A floor-cleaning robot rests its front on one swivelling caster, and this is the roller in it. It turns freely on a fixed steel pin of 3 mm, whose axis is 9 mm above the floor. The fork's cheeks stand 17.7 mm apart at the pin, and from the pin's axis there is 10.1 mm of room upward and 9.8 mm to front and rear. The roller carries up to 20 N at 0.3 m/s, about 320 rpm, over hard floors, rugs, grit and some water, and is dragged round whenever the robot turns. At rest it takes 110 N when somebody leans on the robot right above it. We need 150,000 a year.

The axle's height fixes the radius at 9 mm. I mould it in PA6, which wears well on a steel pin.

The tread is crowned, 9 mm in radius at the middle and 7 at the edges, so it touches a hard floor on a narrow band and swivels easily. The halves part at the equator. For that the bore opens from 3.14 mm in the middle to 3.32 at its ends, and both sides are cored out to a 2 mm web, which avoids a thick, sinking lump. Under 110 N that web sees 110 / (2 x 7) = 8 MPa at the hub.

Only the hub, 16.8 mm long, can touch the cheeks, with 0.9 mm of total play. The rim's faces lie 0.6 mm behind it on each side. The gate sits on one of them, so its scar, up to 0.5 mm high, rubs on nothing.

The model, in CadQuery:

```python
"""Caster roller, drawn with the pin's axis upright, along z; z = 0 is the middle of its width. In the robot this axis lies level, 9 above the floor."""

import cadquery as cq

GATE_SINK = 0.6  # keeps a gate's scar, up to 0.5 high, below a face that rubs
CASTER_D = 18
CASTER_W = 16.8

r, w, rim = CASTER_D / 2, CASTER_W / 2, CASTER_W / 2 - GATE_SINK
roller = (
    cq.Workplane("XZ")
    .moveTo(1.57, 0)
    .lineTo(1.66, -w)
    .lineTo(3.4, -w)
    .lineTo(3.5, -1)
    .lineTo(5.2, -1)
    .lineTo(5.3, -rim)
    .lineTo(r - 2, -rim)
    .threePointArc((r, 0), (r - 2, rim))
    .lineTo(5.3, rim)
    .lineTo(5.2, 1)
    .lineTo(3.5, 1)
    .lineTo(3.4, w)
    .lineTo(1.66, w)
    .close()
    .revolve(360, (0, 0, 0), (0, 1, 0))
)

result = roller
```
